- Two of these plates, one on each side, carry a pair of track rollers so that they can tip over stones.
- Datum: the pivot; x along the track, z up.
- Roller axles at x = ±135, z = −77. Pivot and axles are clamped by M12 bolts.
- Rollers are 140 mm across; the belt runs on their underside.
- The frame beam's flat underside is at z = 25.
- Swing: 5° each way, then a firm stop without extra pieces.
- Worst load: the whole machine on one pair, 2.8 kN on each plate at the pivot, half of it at each axle.
- Wet sand, stones between the rollers.
- 320 a year.

At 320 a year a flat laser-cut plate without bends or machining is the cheapest form. I take 6 mm S235, powder coated.

The stop is part of the outline. Two shoulders stand 65 mm either side of the pivot, each with a 10 mm nose. Level, they lie 5.6 mm below the beam; at 5° the nose just touches it.

The axle ends have a 24 mm radius round 13 mm holes. Between the rollers the lower edge is cut up to z = −48. That leaves 99 mm above the belt, so sand and stones can pass, and the cut's inner corners have a 30 mm radius.

Each axle carries 1.4 kN at 135 mm, which is 189 N m at the pivot. The plate is 67 mm deep there, less the hole, and sees about 50 MPa. The arms beyond the shoulders are still about 57 mm wide at their narrowest and carry less moment.

The part in build123d (millimetres):

```python
"""Rocker."""

from math import acos, atan2, cos, degrees, hypot, radians, sin, tan
from build123d import *

PLATE = 6
CLEAR = {3: 3.4, 4: 4.5, 5: 5.5, 6: 6.6, 8: 9, 10: 11, 12: 13, 16: 17}
CARCASS = 20
TREAD = 15
ROLLER_D = 140
ROLLER_STEP = 270
ROLLER_Z = TREAD + CARCASS + ROLLER_D / 2
BEAM = (120, 60, 3, 6)
BEAM_Z = 237
BOSS_D = 50
BEAM_UNDER = BEAM_Z - BEAM[1] / 2
ROCKER_Z, ROCK = BEAM_UNDER - BOSS_D / 2, 5


def polar(start, length, angle):
    return start[0] + length * cos(radians(angle)), start[1] + length * sin(radians(angle))


def outline(corners, chamfers=False):
    """A face through corners (u, v), or (u, v, size) where the corner is rounded or chamfered."""
    points, runs = [Vector(c[0], c[1]) for c in corners], []
    for k, (corner, p) in enumerate(zip(corners, points)):
        back, on = (points[k - 1] - p).normalized(), (points[(k + 1) % len(points)] - p).normalized()
        size, half = corner[2] if len(corner) > 2 else 0, radians(back.get_angle(on)) / 2
        reach = size if chamfers else size / tan(half)
        crown = p + (back + on).normalized() * (size / sin(half) - size) if size and not chamfers else None
        runs.append((p + back * reach, crown, p + on * reach))
    edges = []
    for (a, crown, b), (following, _, _) in zip(runs, runs[1:] + runs[:1]):
        if (b - a).length > 1e-6:
            edges.append(Edge.make_line(a, b) if crown is None else Edge.make_three_point_arc(a, crown, b))
        if (following - b).length > 1e-6:
            edges.append(Edge.make_line(b, following))
    return Face(Wire(edges))


def wrapped(circles):
    """The face inside a belt round circles (u, v, radius), listed counter-clockwise; a radius of 0 is a corner."""
    pairs = list(zip(circles, circles[1:] + circles[:1]))
    outward = [degrees(atan2(b[1] - a[1], b[0] - a[0]) - acos((a[2] - b[2]) / hypot(b[0] - a[0], b[1] - a[1]))) for a, b in pairs]
    edges = []
    for k, (a, b) in enumerate(pairs):
        came, goes = outward[k - 1], outward[k]
        if a[2]:
            edges.append(Edge.make_three_point_arc(*(polar(a, a[2], t) for t in (came, came + (goes - came) % 360 / 2, goes))))
        edges.append(Edge.make_line(polar(a, a[2], goes), polar(b, b[2], goes)))
    return Face(Wire(edges))


axles = [(s * ROLLER_STEP / 2, ROLLER_Z - ROCKER_Z) for s in (-1, 1)]
reach, nose = 65, 10
shoulder = (BOSS_D / 2 - nose - reach * sin(radians(ROCK))) / cos(radians(ROCK))  # meets the beam at the end of the swing
with BuildPart() as rocker:
    with BuildSketch(Plane.XZ):
        add(wrapped([(*axles[0], 24), (*axles[1], 24), (reach, shoulder, nose), (-reach, shoulder, nose)]))
        add(outline([(-115, -120), (115, -120), (60, -48, 30), (-60, -48, 30)]), mode=Mode.SUBTRACT)
        with Locations((0, 0), *axles):
            Circle(CLEAR[12] / 2, mode=Mode.SUBTRACT)
    extrude(amount=PLATE / 2, both=True)

result = rocker.part
```
